Totes 400 mm wide are dragged endwise onto a shuttle's tray from either side. A fixed guide along each edge of the tray straightens them. Datum: tray middle, x along the drag, y toward the guide, z from the tray's top.

- The guiding face stands at y = 217. A tote may arrive 10 mm off the middle, and the vehicle may stop a few millimetres out.
- Entry from both ends; the tray's flat part ends at x = ±338.
- Side push: up to 150 N from a 50 kg tote.
- M4 threads lie under the 1.9 mm tray at y = 224.2, x = 0, ±150 and ±296.
- A toothed rack slides past at y = 231.3, and an arm passes above at z = 26.
- Nothing may catch the tote.
- Needed: 600 a year.

Between the guiding face and the moving rack there are only 14 mm, so I take 12.7 mm flat bar in 6061. It leaves 1.6 mm to the rack. The bar is 22.2 mm high, nearly 4 mm below the arm. It is sawn to 690 mm; the bevels and holes are milled.

Each end flares back by 10.7 mm over the last 39 mm, about 15°. With a guide on each side the mouth is 455 mm wide, so a tote may arrive 27 mm off the middle. The flare stops at a tip 2 mm thick. With 150 N on the very tip, the worst section lies about 7 mm in and sees 150 × 7.3 / 59 = 19 MPa.

Five M4 screws go down through strip and tray into the frame. Their heads sit in counterbores 6 mm deep, so nothing stands up beside the tote or under the arm.

The model, in CadQuery:

```python
"""Guide strip. Here y = 0 is the guiding face, 217 from the tray's middle; x and z are as in the brief."""

import cadquery as cq

STRIP_Y, STRIP_W, STRIP_H, STRIP_X, STRIP_KNEE, STRIP_TIP = 217, 12.7, 22.225, 345, 306, 2
STRIP_SCREW_X = (-296, -150, 0, 150, 296)
MEMBER_T = 9.53
MEMBER_FACE = 229
MEMBER_Y = (MEMBER_FACE - MEMBER_T / 2, 0, MEMBER_T / 2 - MEMBER_FACE)
CLEAR = {2: 2.4, 3: 3.4, 4: 4.5, 5: 5.5, 6: 6.6, 8: 9}
CAP_HEAD = {3: 5.5, 4: 7, 5: 8.5, 6: 10, 8: 13}


def mirrored(half):
    """An outline from its half at +x."""
    return [*half, *((-x, y) for x, y in half[::-1])]


def counterbored(body, places, d, head_depth):
    """For ISO 4762 heads."""
    return (
        body.faces(">Z")
        .workplane(origin=(0, 0, 0))
        .pushPoints(places)
        .cboreHole(CLEAR[d], CAP_HEAD[d] + 1, head_depth)
    )


STRIP_SCREWS = [(x, MEMBER_Y[0]) for x in STRIP_SCREW_X]
STRIP_OUTLINE = mirrored([(STRIP_KNEE, 0), (STRIP_X, STRIP_W - STRIP_TIP), (STRIP_X, STRIP_W)])
STRIP_SINK = 6

strip = cq.Workplane("XY").polyline(STRIP_OUTLINE).close().extrude(STRIP_H)
strip = counterbored(strip, [(x, y - STRIP_Y) for x, y in STRIP_SCREWS], 4, STRIP_SINK)

result = strip
```
